A small servo motor stands on a plate and drives a lead screw beside it by toothed belt. To tension the belt, the motor slides 3 mm away from the screw. This part passes the pull of two adjusting screws to the motor's can.

- Can: 52 mm diameter, smooth, standing on the plate.
- Adjusting screws: M3, parallel to the slide, one on each side of the can, 9.5 mm above the plate. At mid-slide their tips reach to 10 mm from the can's axis, and the posts that hold them stand 25.5 mm from it.
- Each screw threads into a lug 12.5 mm long, 7 mm high and 5 mm thick, with the thread along its middle. The part carries both lugs on its outside.
- Load: two belt spans of 20 N each, at 27° to the slide.
- Room: with the motor at the near end of its slide, a moving carriage passes 29 mm from the can's axis on the lead screw's side. The part must not rub on the plate.
- Air at up to 45 °C.
- 200 a year.

The belt pulls the motor back with 2 x 20 N x cos 27° = 36 N, so each side of the strap carries 18 N.

A U of 0.8 mm sheet does this. Its bow has the can's 26 mm radius and bears on the half that faces the lead screw. Its legs run off straight, parallel to the slide. At 26.8 mm outside radius it clears the carriage by 2.2 mm.

Each leg is 17.5 mm long: 12.5 mm for the lug and 5 mm free before the bow. The screw then reaches 7.5 mm into the lug at mid-slide, and 6 mm at the worst end.

The screw pulls 2.9 mm outside the middle of the sheet, which bends the leg with 18 N x 2.9 mm, or 43 MPa. That is low for 304 stainless.

The width of 11.5 mm leaves a ledge above and below the lug for braze, and the lower edge stays 3 mm off the plate. The blank is a plain strip, cut by laser and rolled. Stainless needs no plating after brazing.

CAD program (build123d, mm):

```python
"""Tension strap. The origin is on the can's axis; z = 0 is the strap's lower edge, 3 mm above the plate."""

from build123d import *

MOTOR_D = 52
STRAP_T = 0.8
STRAP_W = 11.5
STRAP_LEG = 17.5

with BuildPart() as strap:
    with BuildSketch():
        Circle(MOTOR_D / 2 + STRAP_T)
        Circle(MOTOR_D / 2, mode=Mode.SUBTRACT)
        Rectangle(MOTOR_D, 2 * MOTOR_D, align=(Align.MIN, Align.CENTER), mode=Mode.INTERSECT)
        with GridLocations(0, MOTOR_D + STRAP_T, 1, 2):
            Rectangle(STRAP_LEG, STRAP_T, align=(Align.MAX, Align.CENTER))
    extrude(amount=STRAP_W)

result = strap.part
```
